Pressing this piece releases the lid of a pool cleaner, and shutting the lid must click it home again. It slides 6 mm along a level axis at height 156, in an ABS guide fixed to the lid, and shows in a 22.7 mm hole in the lid's nose. A spring of 11 mm outside and 9.4 mm inside diameter pushes it outward with 4 to 7 N from a wall 146 mm ahead of the machine's middle, which has an 8 mm hole on the axis. Outward, the piece stops at a rib in the lid, whose rear edge is 167 mm ahead of the middle and whose foot is at height 168.5. Its head rests on two rails in the guide, which end 165 mm ahead of the middle. The lid is held by a lip of the front panel, whose underside is at height 103.6 and whose rear edge is 172 mm ahead of the middle; a slot 16.5 mm wide in the guide leads down to it. If someone lifts the cleaner by its lid, 80 N falls on the catch. Volume: 30,000 a year.

Acetal slides well on ABS, wet or dry, and springs back, so head, stem and hook are one injection moulding.

The head is 22 mm across with a shallow dish for the finger. It is hollow behind, where the spring sits round a stem that is guided by the hole in the wall. A plate 16 mm wide and 3 mm thick runs down through the slot to the hook, whose upper face lies 0.5 mm under the lip. The mouldings vary by more than 0.15 mm, and with no more room than that the hook might not snap in. The plate's foot ends at height 93, 1 mm above the pan.

The hook reaches about 2.5 mm under the lip, so the 6 mm stroke clears it with room to spare. Its underside slopes. As the lid comes down, the slope rides on the lip and pushes the button back until it snaps under.

At 80 N a bare plate bends with about 80 × 7.6 / 24 = 25 MPa, which acetal carries. But it is too limber: over the 41.9 mm between hook and head it bends back by about 80 × 7.6 × 41.9² / (2 × 2700 × 36) = 5.5 mm, and the hook has only 2.5 mm of hold, so the lid could come open and the cleaner fall. So the hook's three ribs run on up the plate's front to the head, 3 mm deep, which leaves about 80 × 6.6 × 41.9² / (2 × 2700 × 200) = 0.9 mm. The load also lies 8 mm ahead of the rails' ends, so it tips the button and draws the hook back; the guide's designer is asked to run the rails, with the floor under them, on to 174 mm ahead of the middle. Their tops must also rise to 0.1 mm under the head and follow its taper. At their present height they leave 0.5 mm under its rear end and would leave 0.22 mm more at 174 mm, 10 mm further on. The head would then settle askew and draw the hook, which lies 66 mm below the lid's rib, back by 66 × 0.22 / 10 = 1.5 mm; with the 0.9 mm of bending that is nearly all its hold. The guide itself hangs on two posts in the lid, about 6.5 mm thick and 33 mm long, whose screws lie 151 mm ahead of the middle. The load, 22 mm ahead of them, would bend the two posts and draw the hook back by about 80 × 22 × 33 × 66 / (2 × 2200 × 90) = 10 mm. So the designers of lid and guide are asked for a second pair of posts and screws, 167 mm ahead of the middle. These take 80 × 22 / 16 = 110 N, or 55 N each, as a straight pull, and the posts hardly bend. Until guide and lid have these changes, the catch doesn't hold 80 N. The hook itself is three ribs 2.8 mm thick, so no thick lump of acetal has to cool.

CAD program (CadQuery, mm):

```python
"""Button. Drawn about its own axis, at height 156: x is across, y up from the axis, and z ahead from the machine's middle. The hook at its foot catches under the front panel's lip."""

import math
import cadquery as cq

BUTTON_H = 156
WALL = 3
DRAFT = 0.6
CATCH_H = 107
BUTTON_D = 22
BUTTON_X = 164
GUIDE_X = 146


def tan(degrees):
    return math.tan(math.radians(degrees))


def outline(points):
    """A sketch through corners (x, y, corner radius)."""
    corners = [p[:2] for p in points]
    sketch = cq.Sketch().polygon(corners + corners[:1])
    for x, y, radius in (p for p in points if p[2:]):
        sketch = sketch.reset().vertices(cq.selectors.NearestToPointSelector((x, y, 0))).fillet(radius)
    return sketch.reset()


def post(diameter, z0, z1, draft=DRAFT):
    """A boss or core pin that has its diameter at z0 and narrows toward z1."""
    height = abs(z1 - z0)
    return cq.Workplane(obj=cq.Solid.makeCone(
        diameter / 2, diameter / 2 - height * tan(draft), height, cq.Vector(0, 0, z0), cq.Vector(0, 0, z1 - z0)
    ))


r, hook = BUTTON_D / 2, CATCH_H - WALL - 0.9 - BUTTON_H  # 0.5 under the lip, which the panel's draft lowers by 0.4

head = (
    cq.Workplane("XZ")
    .placeSketch(outline([(0, BUTTON_X), (r, BUTTON_X), (r - 0.15, BUTTON_X + 12.5, 1.5), (7, BUTTON_X + 12.5, 2), (5, BUTTON_X + 11.8, 8), (0, BUTTON_X + 11.6)]))
    .revolve(360, (0, 0, 0), (0, 1, 0))
)

# its foot ends 1 above the pan
foot, top = hook - 10.1, 14.5
plate = (
    cq.Workplane("XY", origin=(0, (foot + top) / 2, BUTTON_X))
    .placeSketch(cq.Sketch().rect(16, top - foot).vertices().fillet(1).reset())
    .extrude(3, taper=DRAFT)
)

# The hook's ribs run on up the plate's front to the head, and stiffen it; the head's hollow trims their upper ends
ramp = (
    cq.Workplane("YZ")
    .placeSketch(outline([(hook - 9.8, BUTTON_X + 2), (0, BUTTON_X + 2), (0, BUTTON_X + 6), (hook, BUTTON_X + 6, 0.8), (hook - 0.1, BUTTON_X + 10.4), (hook - 1.2, BUTTON_X + 10.4)]))
    .extrude(9, both=True)
)
ribs = (
    cq.Workplane("XY", origin=(0, -99 / 2, BUTTON_X))
    .pushPoints([(x, 0) for x in (-6, 0, 6)])
    .rect(2.8, 99)
    .extrude(12, taper=DRAFT)
)

result = (
    head.union(plate)
    .union(ramp.intersect(ribs))
    .cut(post(BUTTON_D - 5, BUTTON_X, BUTTON_X + 9))
    .union(post(8, BUTTON_X + 9, GUIDE_X - 4))
    .cut(post(4, GUIDE_X - 4, BUTTON_X + 8.5))
)
```
